This housing joins a robot's elbow reducer to its forearm and carries four motors. Origin on the elbow axis, mm: x along it, f forward, u up.

- Reducer: face x = 140, 256 across; M12 threads, twelve on 204 and four on 160. Peak 12 kN m.
- Elbow motor: same axis, face x = 100, pilot 114.3, four M12 on 200.
- Forearm: axis u = 225, face f = 204, pilot 150, twelve M12 on 244.
- Three motors: faces f = 92, centres (x, u) = (68, 293), (−68, 293), (−68, 157); pilot 110, M8 on 145.
- Their wheels, 132 across, run in grease on the forearm's axis, f = 115 to 167; rear bearing 47 across, from f = 103.
- Stop pads, 28 across, strike at x = 173, (f, u) = (199, 101) and (−69, 213), normals 77° and 32° from level, with 80 kN.
- The lower arm passes at x = 189. With it turn the reducer's case, 284 across from x = 146 and 330 from x = 163, and the block that carries the stop pads, from x = 157, at 181 to 254 from the elbow axis.
- Outlet panel: 170 × 140, face f = 204, centre (x, u) = (−4, −12), four M6 on 150 × 120; its cables come in from behind.
- Cable bracket: face x = 153, two M8 at f = 133, u = 178 and 258. Lead bar: face f = −146, two M8 at x = 143, u = 123 and 157.
- User's equipment: on the side away from the arm two pairs of M8, 44 apart, round f = 148, u = −40 and 50; on top four M8 on 100 × 50.
- Weight loads two joints: keep it low.
- 1,500 a year.

Two axes cross here, 225 mm apart, so the part is a tall gear case in front and a bell round the elbow axis, joined into one casting. Aluminium A356 weighs well under half of iron. Sand casting suits the size, the cores and 1,500 a year.

The gear case has outer walls of 12 mm at its free side and top. A tall web ties it to the bell, and a shelf stiffens it against side loads. Two lugs grow out to x = 187 for the stop pads, 2 mm short of the lower arm. The block that carries those pads sweeps over the tall web, whose cast face at x = 156 would leave it only 1 mm, and a sand casting can stray by that much. So the web is milled to x = 153 behind the upper lug, which leaves 4 mm, and 17 of the web's 20. The same cut trims the side of the lead bar's boss, cast to x = 154, and takes up to 3 mm off the bell's rim.

The reducer joint must hold 12 kN m by friction. Sixteen M12 at 62 kN give 0.15 × 62 × (12 × 102 + 4 × 80 mm) = 14.4 kN m. Bare heads would crush aluminium, so the seats are 25 mm wide for hardened washers, which still leave 200 MPa. As cast, A356 would yield under that, so the housing is heat-treated to T6, before machining, since quenching warps it. It then yields at some 165 MPa, and under a washer, where the metal round the seat holds it in, at about 1.5 times that, 250 MPa.

Each wrist motor gets three screws, since the fourth, toward the forearm's axis, can't be reached. Bosses keep those threads out of the grease.

CAD program (CadQuery, mm):

```python
"""Elbow housing, A356 heat-treated to T6 before machining. Forward, f, is -y here, and up, u, is z."""

import math
import cadquery as cq

ELBOW_RISE = 225
PITCH = {4: 0.7, 6: 1, 8: 1.25, 12: 1.75}
TAP_DRILL = {4: 3.3, 6: 5, 8: 6.8, 12: 10.2}
CLEARANCE = {12: 13.5}
DOWEL, DOWEL_LENGTH = 8, 16
TIGHT = 0.02
LEAD_IN = 0.5
END_PLAY = 0.5


def facing(way, x=0, y=0, z=0):
    """The place at a point that looks along an axis."""
    normal = tuple(int(way[0] + "1") * (axis == way[1]) for axis in "XYZ")
    return cq.Location(cq.Plane((x, y, z), (0, 1, 0) if way[1] == "X" else (1, 0, 0), normal))


def on_axis(forward):
    """A place on the forearm's axis, looking forward."""
    return facing("-Y", y=-forward, z=ELBOW_RISE)


def shift(x, y, z=0):
    return cq.Location((x, y, z))


def tilt(angle):
    return cq.Location((0, 0, 0), (1, 0, 0), angle)


def polar(r, angle):
    return r * math.cos(math.radians(angle)), r * math.sin(math.radians(angle))


def ring(d, count, first=0):
    return [polar(d / 2, first + 360 * k / count) for k in range(count)]


def groups(d, middles, count, step):
    return [polar(d / 2, a + step * (k - (count - 1) / 2)) for a in middles for k in range(count)]


def grid(w, h):
    return sorted({(u * w / 2, v * h / 2) for u in (-1, 1) for v in (-1, 1)})


FLIP = tilt(180)
MAIN_SQUARE, MAIN_PILOT = 174, 114.3
SMALL_SQUARE, SMALL_PILOT = 130, 110
J3_CARRIER = 256
J3_CARRIER_SPOTS = groups(204, (0, 90, 270), 4, 18) + groups(160, [180], 4, 20)
J3_CARRIER_SUNK = 13
HARD_WASHER = (24, 13, 3)  # hardened: 62 kN a screw put 200 MPa on the aluminium, and J3 holds 14.4 kN m by friction

PANEL_THICK = 4
HEAD_IN = 189
J3_FACE = 140
J3_RANGE = (-79, 170)
OVERRUN = 1
ELBOW_STOP_WIDTH, ELBOW_PAD_THICK = 40, 34
ELBOW_STOP_ABOUT_J3 = tilt(-23) * facing("-X", HEAD_IN, 0, -217)
CASE_SIDES, CASE_LOW, CASE_TOP = (-138, 150), -118, 365
MOTOR_FACE, FOREARM_REAR, J3_MOTOR_X = 92, 204, 100
J3_MOTOR_AT = facing("+X", J3_MOTOR_X)
ELBOW_WEBS = [
    ([(-110, 110), (110, 110), (40, 180, 30), (-110, 196)], 116, 144),
    ([(-110, 110), (130, 110), (92, 224, 10), (20, 276, 40), (-96, 334), (-110, 334)], 136, 156),
]
ELBOW_WEB_WINDOW = (54, 42, 20, -56, 231)  # for the harness
ELBOW_SHELF = ([(20, -108), (130, -108), (130, 50), (114, 50), (38, -88, 30), (20, -96)], 118, 140)
ELBOW_LUGS = [  # behind the face, below the arm
    [(0, 2), (50, 2), (50, 64), (-30, 64), (-30, 42), (0, 34)],
    [(0, 2), (44, 2), (84, 31), (84, 52), (-16, 52), (-16, 38), (0, 34)],
]
ELBOW_LUGS_AT = [
    tilt(limit + s * OVERRUN) * ELBOW_STOP_ABOUT_J3 * facing("-Y", s * (ELBOW_STOP_WIDTH / 2 + ELBOW_PAD_THICK))
    for limit, s in zip(J3_RANGE, (-1, 1))
]
WEB_RELIEF_AT = tilt(J3_RANGE[1] + OVERRUN) * ELBOW_STOP_ABOUT_J3 * shift(-16, -2) * FLIP  # on the lower arm's face, where the pads' block meets the upper lug
FOREARM_FLANGE = 280
FOREARM_FLANGE_THICK = 20
WRIST_CENTRES = 2 * (32 + 64) / 2  # module 2, 32 and 64 teeth
WRIST_MOTOR_ANGLES = {"J4": (225, 180), "J5": (135, 180), "J6": (45, -90)}  # round the forearm; of the socket
WRIST_MOTORS_AT = [
    on_axis(MOTOR_FACE) * shift(*polar(WRIST_CENTRES, a)) * cq.Location((0, 0, 0), (0, 0, 1), s)
    for a, s in WRIST_MOTOR_ANGLES.values()
]
OUTLET, OUTLET_AT = (170, 140), facing("-Y", -4, -FOREARM_REAR, -12)
BRACKET_AT = facing("+X", CASE_SIDES[1] + 3, -165, 218)
LEAD_BAR_AT = facing("+Y", 143, 146, 140)
TIE_MOUNTS_AT = {"shelf": facing("-X", 116, -10, 166), "bell": facing("-X", J3_MOTOR_X + 4, 108, 70)}
GEAR_NIPPLE_AT = facing("-X", CASE_SIDES[0] - 3, -140, 225)
SIDE_PADS = [facing("-X", CASE_SIDES[0] - 4, -148, z) for z in (-40, 50)]
TOP_PAD = facing("+Z", 30, -148, CASE_TOP + 8)
BREATHER_AT = facing("+Z", 30, -140, CASE_TOP + 4)


def outline(points):
    """A sketch through corners (u, v), each rounded if it has a third number."""
    corners = [p[:2] for p in points]
    sketch = cq.Sketch().polygon([*corners, corners[0]])
    for p in points:
        if len(p) > 2:
            sketch = sketch.reset().vertices(cq.selectors.NearestToPointSelector((p[0], p[1], 0))).fillet(p[2])
    return sketch.reset()


def oblong(w, h, r, u=0, v=0):
    return [(u + a * w / 2, v + b * h / 2, r) for a, b in ((-1, -1), (1, -1), (1, 1), (-1, 1))]


def slab(place, points, start, end, edge=0):
    """An outline extruded along the place's normal, with rounded rims."""
    part = cq.Workplane("XY", origin=(0, 0, start)).placeSketch(outline(points)).extrude(end - start)
    if edge:
        part = part.faces("<Z or >Z").edges().fillet(edge)
    return cq.Workplane(obj=part.val().moved(place))


def spin(place, points):
    """An outline (radius, z) revolved about the place's normal."""
    part = cq.Workplane("XZ").placeSketch(outline(points)).revolve(360, (0, 0, 0), (0, 1, 0))
    return cq.Workplane(obj=part.val().moved(place))


def barrel(place, d, start, end, edge=0):
    rim = [edge] if edge else []
    return spin(place, [(0, start), (d / 2, start, *rim), (d / 2, end, *rim), (0, end)])


def seat(place, d, depth):
    r = d / 2
    return spin(place, [(0, 0), (r + LEAD_IN, 0), (r, -LEAD_IN), (r, -depth), (0, -depth)])


def drill(place, spots, profile):
    """One cutter for each spot."""
    cutter = spin(cq.Location(), profile).val()
    return [cutter.moved(place * shift(*spot)) for spot in spots]


def through(place, spots, d, depth):
    return drill(place, spots, [(0, 0), (d / 2, 0), (d / 2, -depth), (0, -depth)])


def blind(place, spots, d, depth, core_d, core_depth):
    """A threaded or reamed hole, with its drill's deeper, pointed end."""
    r, core = d / 2, core_d / 2
    tip = -core_depth - core * math.tan(math.radians(20))
    return drill(place, spots, [(0, 0), (r, 0), (r, -depth), (core, -depth), (core, -core_depth), (0, tip)])


def tap(place, spots, m, depth):
    return blind(place, spots, m, depth, TAP_DRILL[m], depth + 2 * PITCH[m])


def tapping(place, spots, m, length, grip):
    """The blind tapped holes for screws of a length and grip."""
    return tap(place, spots, m, math.ceil(length - grip + 1.6 * PITCH[m]))


def dowel_hole(place, spot):
    depth = DOWEL_LENGTH / 2 + 1
    return blind(place, [spot], DOWEL, depth, DOWEL - 0.2, depth + 2)


def outer_three(face):
    """A wrist motor's screws: the one toward the forearm's axis can't be reached, and is left out."""

    def away(spot):
        x, _, z = (face * shift(*spot)).toTuple()[0]
        return math.hypot(x, z - ELBOW_RISE)

    return sorted(ring(145, 4, 45), key=away)[1:]


# casting
(left, right), front = CASE_SIDES, facing("-Y")
middle, width = (left + right) / 2, right - left

housing = (
    slab(front, oblong(width, CASE_TOP - CASE_LOW, 28, middle, (CASE_TOP + CASE_LOW) / 2), MOTOR_FACE + 4, FOREARM_REAR - 4, 8)  # gear case
    .union(barrel(on_axis(0), FOREARM_FLANGE - 8, FOREARM_REAR - 20, FOREARM_REAR))
    .union(slab(OUTLET_AT, oblong(*OUTLET, 8), -8, 0))
    .union(spin(facing("+X"), [(0, J3_MOTOR_X + 4), (138, J3_MOTOR_X + 4, 14), (176, 134, 14), (178, 160), (0, 160)]))  # J3 bell
    .union(slab(J3_MOTOR_AT, oblong(MAIN_SQUARE + 24, MAIN_SQUARE, 16, -12), 0, 8))
)
for web in ELBOW_WEBS:
    housing = housing.union(slab(facing("+X"), *web, 4))
housing = housing.union(slab(cq.Location(), *ELBOW_SHELF, 5))
for face, s, lug in zip(ELBOW_LUGS_AT, (-1, 1), ELBOW_LUGS):  # stop lugs
    housing = housing.union(slab(face, [(s * u, v) for u, v in lug], -16, 50, 2))
for place in WRIST_MOTORS_AT:
    housing = housing.union(slab(place, oblong(SMALL_SQUARE, SMALL_SQUARE, 14), 0, 16))
housing = housing.union(slab(BRACKET_AT, oblong(44, 110, 8, 32), -22, 0))
housing = housing.union(slab(LEAD_BAR_AT, oblong(22, 60, 8), -56, 0))
for boss in (GEAR_NIPPLE_AT, BREATHER_AT):
    housing = housing.union(barrel(boss, 30, -8, 0))
for pad in SIDE_PADS:  # for a user's equipment
    housing = housing.union(slab(pad, oblong(76, 28, 13), -8, 0))
for x, _ in grid(100, 0):
    housing = housing.union(slab(TOP_PAD, oblong(28, 78, 13, x), -12, 0))

gear_room = [(left + 12, 100, 7), (-14, 100, 7), (6, 146, 12), (112, 146, 12), (112, CASE_TOP - 12, 7), (left + 12, CASE_TOP - 12, 7)]
connector_room = [(left + 12, -105, 18), (90, -105, 18), (90, 122, 18), (16, 122, 12), (0, 87, 12), (left + 12, 87, 18)]
housing = (
    housing.cut(barrel(facing("+X"), 285, J3_FACE + 6, 170))
    .cut(slab(facing("+X"), oblong(*ELBOW_WEB_WINDOW), 130, 158))
    .cut(slab(front, gear_room, MOTOR_FACE + 20, FOREARM_REAR - 34, 2))
    .cut(slab(front, connector_room, MOTOR_FACE + 20, FOREARM_REAR - 20, 6))
    .cut(slab(OUTLET_AT, oblong(124, 104, 12), -30, 0))
    .cut(slab(front, oblong(150, 140, 12, 4, 10), MOTOR_FACE, MOTOR_FACE + 30))  # cable way
)
for place in WRIST_MOTORS_AT:
    housing = housing.cut(barrel(place, 76, 0, 22))
    face = place * FLIP
    for spot in outer_three(face):  # bosses keep the threads out of the grease
        housing = housing.union(barrel(face * shift(*spot), 22, -28, -10, 3))
housing = housing.cut(barrel(J3_MOTOR_AT, 76, 0, 50))

# seats
housing = (
    housing.cut(seat(on_axis(FOREARM_REAR), 150, 8))  # forearm pilot
    .cut(seat(on_axis(FOREARM_REAR - 8), 140, 26))  # wheel way
    .cut(seat(on_axis(MOTOR_FACE + 20), 47, 9 + END_PLAY))  # J6 shaft bearing
    .cut(seat(facing("+X", 160), 292, 156 - J3_FACE + 4 - 4))  # reducer relief
    .cut(seat(facing("+X", J3_FACE + 4), J3_CARRIER, 4))  # carrier seat
    .cut(slab(WEB_RELIEF_AT, oblong(128, 80, 8), -(HEAD_IN - 153), 0))  # the tall web, milled 4 clear of the pads' block; it ends 6 short of the lug
    .cut(seat(J3_MOTOR_AT * FLIP, MAIN_PILOT, 6))
)
for place in WRIST_MOTORS_AT:
    housing = housing.cut(seat(place * FLIP, SMALL_PILOT, 6))

# holes
centre = [(0, 0)]
forearm_grip = FOREARM_FLANGE_THICK + HARD_WASHER[2]
holes = [
    *through(on_axis(MOTOR_FACE + 11 - END_PLAY), centre, 40, 1),  # bearing relief
    *tapping(on_axis(FOREARM_REAR), ring(244, 12, 15), 12, 45, forearm_grip),
    *dowel_hole(on_axis(FOREARM_REAR), (122, 0)),
    *tapping(OUTLET_AT, grid(150, 120), 6, 16, PANEL_THICK),
    *tapping(BRACKET_AT * shift(32, 0), grid(0, 80), 8, 20, 6),
    *tapping(J3_MOTOR_AT * FLIP, ring(200, 4, 45), 12, 35, 16),
    *through(facing("+X", J3_FACE), J3_CARRIER_SPOTS, CLEARANCE[12], J3_FACE - J3_MOTOR_X),
    *through(facing("-X", J3_MOTOR_X), J3_CARRIER_SPOTS, HARD_WASHER[0] + 1, J3_CARRIER_SUNK + HARD_WASHER[2]),
    *dowel_hole(facing("+X", J3_FACE), (110, 0)),
    *through(GEAR_NIPPLE_AT, centre, 6, 15),
    # the gear room's grease outlet, spot-faced for its plug
    *drill(facing("-X", CASE_SIDES[0], -140, 135), centre, [(0, 0), (8, 0), (8, -1.5), (4, -1.5), (4, -12), (0, -12)]),
    *tap(TOP_PAD, grid(100, 50), 8, 12),
    *through(BREATHER_AT, centre, 12, 16),
    *tapping(LEAD_BAR_AT, grid(0, 34), 8, 20, 6),
]
for place in WRIST_MOTORS_AT:
    face = place * FLIP
    holes += tapping(face, outer_three(face), 8, 30, 12)
for pad in SIDE_PADS:
    holes += through(pad, grid(44, 0), 8, 16)
for place in TIE_MOUNTS_AT.values():
    holes += tapping(place, centre, 4, 12, 3)

result = housing.cut(cq.Workplane("XY").newObject(holes))
```
